Two small drives meet at right angles in a robot's shoulder, and this bracket joins them; 80 a year. Positions are from the shoulder's centre. The first drive's axis runs fore and aft. Its mounting face lies 24 mm ahead, with a 41 spigot and four M3 screws on a 49 circle. Its 56 mm body extends to the rear, and the link on its output turns 31 ahead. The second drive stands below on the arm's axis, with its output face 59 down, a 9 mm pilot, and four M4 screws and two 3 mm dowels on an 18.5 circle. Two cover halves are each held by one M3 screw, 55 down, and rest on faces 29 ahead and 29 behind. Swinging the arm bends the bracket with up to 50 N m about the sideways axis, and each drive gives 33 N m.

The hard spot is the corner where the upright ring turns into the foot. The ring can be only 6 mm thick, because the link turns close in front of it. A plate of 6 x 32 mm there would see 50 N m / 192 mm³ = 260 MPa at every hard swing.

So I add a saddle under the drive's body, 10 mm long and 32 wide at the foot. Even without the plate in front of it, it brings the stress down to 50 N m / 533 mm³ = 94 MPa. It follows the body with 0.3 mm of air. The bracket is milled from solid 7075, so ring, saddle and foot are one piece.

The foot is 14 mm thick over the second drive, with the M4 heads sunk deep in it. A narrow tongue, 8 mm thick, runs back to carry the rear cover's screw.

CAD program (build123d, mm):

```python
"""Shoulder bracket."""

import math
from dataclasses import dataclass
from build123d import *

LEAD_IN = 0.4
CLEARANCE = {2: 2.3, 2.5: 2.9, 3: 3.4, 4: 4.5, 5: 5.5, 6: 6.6}
PITCH = {2: 0.4, 2.5: 0.45, 3: 0.5, 4: 0.7, 5: 0.8, 6: 1, 8: 1.25, 10: 1.5}
COUNTERBORE = {2: 4.3, 2.5: 5, 3: 6.2, 4: 7.5, 5: 9, 6: 10.5}
BEARING = {"6700": (10, 15, 4), "6802": (15, 24, 5), "6002": (15, 32, 9), "GE12C": (12, 22, 7)}  # bore, outside, width of the outer ring


@dataclass(unsafe_hash=True)
class Drive:
    """One size of joint drive. Z is its axis: the mounting face at 0, the output above, the body below."""
    name: str
    d: float
    nose: float  # output face over mounting face
    spigot: float  # centres the case in its bracket
    pilot: float  # centres the link on the output
    mount: tuple  # screws: count, circle, thread, length
    output: tuple
    tie: tuple
    dowel: float
    seat: float  # what the link leaves under the heads of the output screws
    seal: tuple  # bore, outside, width
    roller: tuple
    gear: tuple
    lug: tuple  # on the ring gear: width, thickness, circle
    stator: tuple
    magnet: float  # wall of the magnet ring
    bearing: str
    sun: float  # shank
    board: float
    board_holes: tuple
    phase_pins: tuple  # pitch, distance from the axis, diameter
    pins: int  # contacts for each pole of the supply
    ratio: int
    rated: float
    peak: float
    speed: float
    lift: float = 0  # seal and bearing lie so much further forward, the seal within the spigot
    clamp: tuple = ()  # class 12.9 screws through the lugs: thread, length; without them the tie screws clamp the output bearing
    branch: int = 0  # columns of contacts in the outlet for a fused branch

    def __post_init__(self):
        self.ball = BEARING[self.bearing]
        self.compact = self.d < 80  # its sockets stand upright; those of the others lie at the rim
        self.headroom = 3.3 if self.compact else 12  # over the board
        self.z_roller = self.lift - self.seal[2] - 0.5
        self.z_gear = self.z_roller - self.roller[2]
        self.z_plate = self.z_gear - CARRIER_T + self.lift
        self.z_hub = self.z_gear + self.roller[2] / 2
        self.z_wall = self.z_gear - self.gear[2] - (CLAMP_GAP if self.clamp else 0)
        self.z_split = self.z_wall - 1.5
        self.z_stator = self.z_wall - self.ball[2] - 1.5
        self.z_shield = self.z_stator - self.stator[2] - 1.5
        self.z_cover = self.z_shield - 1.5
        self.z_back = self.z_cover - 1
        self.z_board = self.z_back - BOARD_GAP
        self.z_tie = self.z_board - BOARD_T - 2.2
        self.z_end = self.z_board - BOARD_T - self.headroom - COVER_T


BOARD_GAP = 4.5
BOARD_T = 1.6
COVER_T = 1.6
CARRIER_T = 4
CLAMP_GAP = 0.3
SMALL = Drive("Small", 56, 7, 41, 9, (4, 49, 3, 8), (4, 18.5, 4, 20), (4, 51.3, 2, 35), 3, 2.7, (32, 38, 2.5), (25, 41, 8), (38, 43, 12.5), (5, 5, 47), (34, 47, 15), 2.5,
              "6700", 6, 46, ((15.5, 12.5), (-15.5, 12.5), (-14, -13), (14, -13)), (8, 19, 1.2), 2, 25, 11, 33, 540, lift=1.5)
ROLL_FACE = -24
TWIST_FACE = -66
X, Y, Z = Vector(1, 0, 0), Vector(0, 1, 0), Vector(0, 0, 1)
CUT = Mode.SUBTRACT
DOWN = (Align.CENTER, Align.CENTER, Align.MAX)


def polar(r, angle):
    return r * math.cos(math.radians(angle)), r * math.sin(math.radians(angle))


def spot(point, out=Z, across=None):
    """A place whose Z points along out."""
    return Plane(origin=point, x_dir=across, z_dir=out).location


def circle_of(count, d, z=0, start=None, at=Location()):
    start = 180 / count if start is None else start
    return [at * Pos(*polar(d / 2, start + 360 * k / count), z) for k in range(count)]


def flipped(places):
    return [p * Rot(180, 0, 0) for p in places]


def outline(corners, radius=0):
    """A sketch through corners (u, v) or (u, v, size): a size over 0 is a radius, under 0 a chamfer."""
    ends = []
    for k, c in enumerate(corners):
        here, size = Vector(c[:2]), c[2] if len(c) > 2 else radius
        a, b = ((Vector(corners[(k + i) % len(corners)][:2]) - here).normalized() for i in (-1, 1))
        half = math.radians(a.get_angle(b)) / 2
        back = size / math.tan(half) if size > 0 else -size
        ends.append((here + a * back, here + (a + b).normalized() * (size / math.sin(half) - size) if size > 0 else None, here + b * back))
    return closed(ends)


def wrap(circles):
    """A sketch drawn like a belt round circles (u, v, radius), counter-clockwise; a radius under 0 is a hollow."""
    normals = []
    for a, b in zip(circles, [*circles[1:], circles[0]]):
        span = Vector(b[:2]) - Vector(a[:2])
        normals.append(math.degrees(math.atan2(span.Y, span.X) - math.acos((a[2] - b[2]) / span.length)))
    ends = []
    for k, (u, v, r) in enumerate(circles):
        a, b = normals[k - 1], normals[k]
        middle = a + (b - a) % 360 / 2 if r > 0 else a - (a - b) % 360 / 2
        first, mid, last = (Vector(u, v) + Vector(polar(r, t)) for t in (a, middle, b))
        ends.append((first, mid if r else None, last))
    return closed(ends)


def closed(ends):
    edges = []
    for k, (first, mid, last) in enumerate(ends):
        if (first - ends[k - 1][2]).length > 1e-6:
            edges.append(Edge.make_line(ends[k - 1][2], first))
        if (last - first).length > 1e-6:
            edges.append(Edge.make_line(first, last) if mid is None else Edge.make_three_point_arc(first, mid, last))
    face = Face(Wire(edges))
    return face if face.normal_at().Z > 0 else -face


def oblong(u0, u1, v0, v1, radius=0):
    return outline([(u0, v0), (u1, v0), (u1, v1), (u0, v1)], radius)


def disc(d, u=0, v=0):
    return Face(Wire.make_circle(d / 2, Plane((u, v, 0))))


def prism(sketches, axis, a, b, mode=Mode.ADD):
    """Extrudes from a to b along "x" (sketch in y, z), "y" (x, z) or "z" (x, y)."""
    plane, way = {"x": (Plane.YZ, X), "y": (Plane.XZ, Y), "z": (Plane.XY, Z)}[axis]
    faces = [Pos(way * a) * plane.location * f for s in (sketches if isinstance(sketches, list) else [sketches]) for f in s.faces()]
    return extrude(faces, amount=abs(b - a), dir=way * math.copysign(1, b - a), mode=mode)


def turned(profile, at=Location(), mode=Mode.ADD):
    """Revolves corners (diameter, z) or (diameter, z, size) about Z."""
    return revolve(at * Plane.XZ.location * outline([(c[0] / 2, *c[1:]) for c in profile]), Axis.Z.located(at), mode=mode)


def holes(places, d, depth, mode=CUT):
    with Locations(*places):
        Cylinder(d / 2, depth, align=DOWN, mode=mode)


def tapped(places, thread, reach):
    """Blind threads for screws that reach so far in."""
    holes(places, thread, math.ceil(reach + 3.5 * PITCH[thread]))


def screw_holes(places, thread, depth, sunk=0, head=None):
    """Clearance holes under the heads, and counterbores over them."""
    holes(places, CLEARANCE[thread], depth)
    if sunk:
        holes(flipped(places), head or COUNTERBORE[thread], sunk)


def seat(at, d, depth):
    """A bore with its lead-in."""
    turned([(0, 0), (d + 2 * LEAD_IN, 0), (d, -LEAD_IN), (d, -depth), (0, -depth)], at, CUT)


def mount_screws(s, at, under=None):
    return circle_of(*s.mount[:2], under or s.nose - 1.2 - s.mount[2], at=at)


def output_screws(s, at, under=None):
    return circle_of(*s.output[:2], s.nose + (under or s.seat), at=at)


def case_seat(s, at):
    seat(at * Rot(180, 0, 0), s.spigot, s.nose - 1)
    screw_holes(mount_screws(s, at), s.mount[2], s.nose - 1.2 - s.mount[2], s.mount[2] + 0.2)


def output_seat(s, at, t, sunk=True, head=None):
    seat(at * Pos(0, 0, s.nose) * Rot(180, 0, 0), s.pilot, t)
    screw_holes(output_screws(s, at, None if sunk else t), s.output[2], s.seat if sunk else t, sunk * (t - s.seat), head)
    holes(circle_of(2, s.output[1], s.nose + t, 0, at), s.dowel + 0.1, t)


SHOULDER_ROLL_DRIVE = spot((0, ROLL_FACE, 0), -Y, X)
TWIST_DRIVE = spot((0, 0, TWIST_FACE), Z, Y)
BARREL_SCREWS = [spot((0, k * 30.5, -55), Y * k) for k in (-1, 1)]

with BuildPart() as p:
    foot, half, below = TWIST_FACE + SMALL.nose, 16, oblong(-40, 40, -70, -8)
    # A saddle under the roll drive leads the arm's moment from the foot into the ring
    saddle = wrap([(-half, foot, 0), (half, foot, 0), (half + 8, -34, -8), (0, 0, 33), (-half - 8, -34, -8)]) & below
    prism(saddle - disc(SMALL.d + 0.6), "y", ROLL_FACE, ROLL_FACE + 10)
    prism([wrap([(0, 0, 29), (-9, foot + 9, 0), (9, foot + 9, 0)]), disc(66) & below, wrap([(0, 0, 29), (-32, -8, 0), (32, -8, 0)])], "y", ROLL_FACE - 6, ROLL_FACE)
    prism(oblong(-9, 9, foot, foot + 9), "y", ROLL_FACE - 5, ROLL_FACE)
    prism(wrap([(-half, ROLL_FACE, 0), (half, ROLL_FACE, 0), (0, 0, half), (5, 29, 0), (-5, 29, 0), (0, 0, half)]), "z", foot, foot + 20)
    prism(outline([(ROLL_FACE + 10, 0), (ROLL_FACE + 10, foot + 14, 5.2), (half, foot + 14), (half, foot + 8), (30, foot + 8), (30, 0)]), "x", -half, half, CUT)
    case_seat(SMALL, SHOULDER_ROLL_DRIVE)
    output_seat(SMALL, TWIST_DRIVE, 15)
    tapped([q * Pos(0, 0, -1.5) for q in BARREL_SCREWS], 3, 4.5)

result = p.part
```
